Please design the spring that keeps a gauge's platinum wire taut. The wire is 0.025 mm thick and 25.5 mm long, and grows 0.03 mm when hot. It should be pulled with about 0.01 N, hot or cold.

Zero is the lower end of a straight steel post, 0.8 mm in diameter, downward positive. The platinum wire runs parallel to the post, 6.2 mm from axis to axis, and is to be held at 1 mm. A 3.2 mm pipe round it ends at -0.5 mm, and an earthed filter lies at 3.2 mm; touch neither. Solder and cement are not allowed, and the post offers its last 3 mm.

The spring also carries the wire's 0.13 A and may add no more than 0.8 ohm. It works in vacuum and is baked at 150 °C. Yearly need: 5,000.

The pull must hardly change over 0.03 mm, so the spring has to be soft: about 1 mm of travel for 0.01 N. An L of 0.1 mm spring wire gives that. It is 301 stainless, bent on a wire former.

The leg is 4 mm long. Three of these are welded along the post, and 1 mm hangs free and bends too. The arm is 6.5 mm, which reaches the platinum wire 5.75 mm away and passes it by about 0.7 mm for the weld.

With EI = 0.93 N mm², the arm yields 5.75³ / (3 x 0.93) and the free leg 5.75² x 1 / 0.93, together about 104 mm/N, or 1 mm at 0.01 N. The L is formed 10° open and drawn square when the wire is welded. Bending stress is about 585 MPa, which needs hard spring wire.

Its live length adds about 0.6 ohm. The bend's radius is 0.5 mm.

The model, in CadQuery:

```python
"""Filament spring, square as when welded. Zero is the leg's upper end, 3 mm above the post's lower end; Z points up."""

import cadquery as cq

SPRING_D, SPRING_R, SPRING_LEG, ARM_L = 0.1, 0.5, 4, 6.5  # 0.6 ohm; three quarters of the leg lie on the support

path = (
    cq.Workplane("XZ")
    .moveTo(0, 0)
    .lineTo(0, -SPRING_LEG + SPRING_R)
    .tangentArcPoint((SPRING_R, -SPRING_R), relative=True)
    .lineTo(ARM_L, -SPRING_LEG)
)
wire = cq.Workplane("XY").circle(SPRING_D / 2).sweep(path)

result = wire
```
